A lead battery, 267 × 77 × 162 mm and 9.6 kg, stands ahead of a 40 mm square cross tube in a slope mower, its long side along the tube. This part carries it from the tube's front face alone, with its underside 5 mm above the tube's. A strap 50 mm wide crosses the battery's middle. The strap's feet come down 81.5 mm above the part's underside and are held by M5 studs 55.5 mm in front of and behind the battery's centre line. The mower tilts to 45 degrees in any direction, and bumps count as five times the weight. 1,200 a year, without press tools.

The battery's weight acts 40.5 mm ahead of the tube, so a bump gives 5 × 9.6 × 9.81 × 0.0405 = 19 N m. Hung from its rear fold only, a 1.5 mm floor would bend at about 190 MPa, near yield for DC01.

So the end lips work as brackets. They are 28 mm high, and a small ear carries each one back to the tube, where it is welded. The ears are the weakest section, as they start 5 mm up and are only 23 mm high: on the level, the two see about 71 MPa.

With the nose 45 degrees down, the same bump presses 333 N down and 333 N forward, the latter 66 mm above the ears' middle. That gives 333 × (0.0405 + 0.066) = 35 N m, and about 138 MPa in the ears with the forward pull. DC01 can yield from 140 MPa, so the ears alone would just hold; the rear lip, which is welded to the tube too and isn't counted here, takes a share.

Four lips hold the battery with 0.5 mm of play on each side. At the middle, two 50 mm tongues rise to 80 mm and turn outward 26 mm, which gives the strap's studs a flat seat clear above the tube. Everything is one laser-cut blank of 1.52 mm DC01, folded on the brake and powder coated with the studs masked.

CAD program (build123d, mm):

```python
"""Traction tray."""

from functools import cache
from build123d import *

GA18 = 1.21
GA16 = 1.52
GA14 = 1.9
GA12 = 2.66
GA11 = 3.04
GA10 = 3.42
PLATE_6 = 6.35
BEND_R = {GA18: 1.3, GA16: 2, GA14: 2, GA12: 3.2, GA11: 3.2, GA10: 3.5, PLATE_6: 20}
BATTERY = (267, 77, 162)
BATTERY_PLAY, TRAY_LIP, TRAY_TONGUE, STRAP_W, STRAP_FOOT, STRAP_STUD = 0.5, 28, 80, 50, 26, 15
SIDES = (1, -1)  # right, left
UP = (Align.CENTER, Align.CENTER, Align.MIN)


def outline(*points):
    """A closed outline; a third number rounds that corner."""
    with BuildSketch() as sketch:
        Polygon(*[p[:2] for p in points], align=None)
        for p in points:
            if len(p) > 2:
                fillet(sketch.vertices().sort_by_distance((*p[:2], 0))[0], p[2])
    return sketch.sketch


def folded(t, *points):
    """The section of a folded sheet: the points run along one face, and the metal lies to their left."""
    ways = [(Vector(b) - Vector(a)).normalized() for a, b in zip(points, points[1:])]
    near, far = [], []
    for p, a, b in zip(points, ways[:1] + ways, ways + ways[-1:]):
        q = Vector(p) + Vector(-a.Y - b.Y, a.X + b.X) * (t / (1 + a.dot(b)))
        turn = a.cross(b).Z
        near.append((*p, BEND_R[t] + t * (turn > 0)) if turn else p)
        far.append((q.X, q.Y, BEND_R[t] + t * (turn < 0)) if turn else (q.X, q.Y))
    return outline(*near, *far[::-1])


FORWARD = Plane(origin=(0, 0, 0), x_dir=(1, 0, 0), z_dir=(0, -1, 0))  # sketches in x and z


def tray_half(side):
    """From a battery's middle to the outside of its tray."""
    return side / 2 + BATTERY_PLAY + GA16


def strap_studs(size):
    return [(0, s * (tray_half(size[1]) + STRAP_STUD)) for s in SIDES]


def tray(size, ears=False):
    """Four lips hold the battery, and two tongues rise to its strap; ears carry the end lips back to a tube, to be welded there."""
    x, y = map(tray_half, size[:2])
    relief = BEND_R[GA16] + 2 * GA16
    with BuildPart() as part:
        for plane, half, along in ((FORWARD, x, y), (Plane.YZ, y, x)):
            extrude(plane * folded(GA16, (-half, TRAY_LIP), (-half, 0), (half, 0), (half, TRAY_LIP)), amount=along - relief, both=True)
        if ears:
            with Locations(*[(s * (x - GA16 / 2), relief / 2 - y, relief) for s in SIDES]):
                Box(GA16, relief, TRAY_LIP - relief, align=UP)
        extrude(Plane.YZ * folded(GA16, (-y - STRAP_FOOT, TRAY_TONGUE), (-y, TRAY_TONGUE), (-y, 0), (y, 0), (y, TRAY_TONGUE), (y + STRAP_FOOT, TRAY_TONGUE)), amount=STRAP_W / 2, both=True)
        with Locations(*strap_studs(size)):
            Hole(2.5)
    return part.part


@cache
def make_traction_tray():
    return tray(BATTERY, ears=True)


result = make_traction_tray()
```
